An ion pump's anode is a block of 28 thin steel tubes, 20 mm outside and 36 long, standing in 4 columns and 7 rows at 20 mm pitch. Two of these pieces, one from each end of the block, hold it together and carry it. Each end rests on two alumina standoffs, 20 mm either side of the centre line, with 4.8 mm spigots 2.5 mm long and 9 mm shoulders. A terminal stud with a 5.5 mm base must find a flat place on one long side, 50 mm from the block's middle. The anode weighs about 0.3 kg and stands at 7 kV, with earthed plates 8 mm beyond the tubes' ends. It is baked at 250 °C in vacuum. 1,200 pieces are wanted yearly.

A U of 1 mm 304L strip wraps each end of the block. It is laser-cut and formed over a mandrel of 10 mm radius, the tubes' own, so it lies against the corner tubes and can be spot-welded to them.

The 5 mm standoff holes fall between columns. There the spigots, which pass through by 1.5 mm, enter the hollow between two tubes; opposite a tube's crest they would strike its wall. The stud's place, likewise, is midway between two rows.

The 56 mm legs reach 5 mm past the third row's centre and leave 30 mm open between the two bands; the middle row is held by its neighbours. At 26 mm high the band stops 5 mm short of the tubes' ends, and so stays 13 mm from the earthed plates.

The part in FreeCAD (millimetres):

```python
"""Anode band."""

import math

import FreeCAD as App
import Part
from FreeCAD import Vector

COLUMNS, ROWS = 4, 7  # about 1.5 L/s a cell: 42 in this anode and 84 in the pump's two, of which over 60 are left at its inlet
CELL_D = 20
BAND_T = 1
BAND_H = 26
BAND_GAP = 30
ANODE_W, ANODE_L = COLUMNS * CELL_D + 2 * BAND_T, ROWS * CELL_D + 2 * BAND_T
STANDOFF_PITCH = 2 * CELL_D
SPIGOT_HOLE = 5


def channel(width, first, second, t):
    """Middle line of a U with these outside sizes: its back lies on the x axis."""
    x = (width - t) / 2
    return [(-x, first), (-x, t / 2), (x, t / 2), (x, second)]


ANODE_BAND = (channel(ANODE_W, (ANODE_L - BAND_GAP) / 2, (ANODE_L - BAND_GAP) / 2, BAND_T), BAND_T, CELL_D / 2, BAND_H)


def rounded(line, offset, radius, z):
    """Edges of a U moved outwards by offset, its two corners rounded."""
    first, second = line[0][1], line[3][1]
    x, back = line[2][0] + offset, line[2][1] - offset
    c, y = x - radius, back + radius
    d = radius * math.sqrt(0.5)
    return [
        Part.LineSegment(Vector(-x, first, z), Vector(-x, y, z)).toShape(),
        Part.Arc(Vector(-x, y, z), Vector(-c - d, y - d, z), Vector(-c, back, z)).toShape(),
        Part.LineSegment(Vector(-c, back, z), Vector(c, back, z)).toShape(),
        Part.Arc(Vector(c, back, z), Vector(c + d, y - d, z), Vector(x, y, z)).toShape(),
        Part.LineSegment(Vector(x, y, z), Vector(x, second, z)).toShape(),
    ]


def folded(line, t, radius, width):
    """A strip bent along a middle line in x and y, its width centred on z = 0."""
    outer = rounded(line, t / 2, radius + t, -width / 2)
    inner = rounded(line, -t / 2, radius, -width / 2)
    first_end = Part.makeLine(inner[0].Vertexes[0].Point, outer[0].Vertexes[0].Point)
    second_end = Part.makeLine(outer[-1].Vertexes[-1].Point, inner[-1].Vertexes[-1].Point)
    profile = Part.Wire(outer + [second_end] + inner[::-1] + [first_end])
    return Part.Face(profile).extrude(Vector(0, 0, width))


section = ANODE_BAND

strip = folded(*section)
for x in (-STANDOFF_PITCH / 2, STANDOFF_PITCH / 2):
    strip = strip.cut(Part.makeCylinder(SPIGOT_HOLE / 2, BAND_T + 2, Vector(x, -1, 0), Vector(0, 1, 0)))

result = strip
Part.show(result)
```
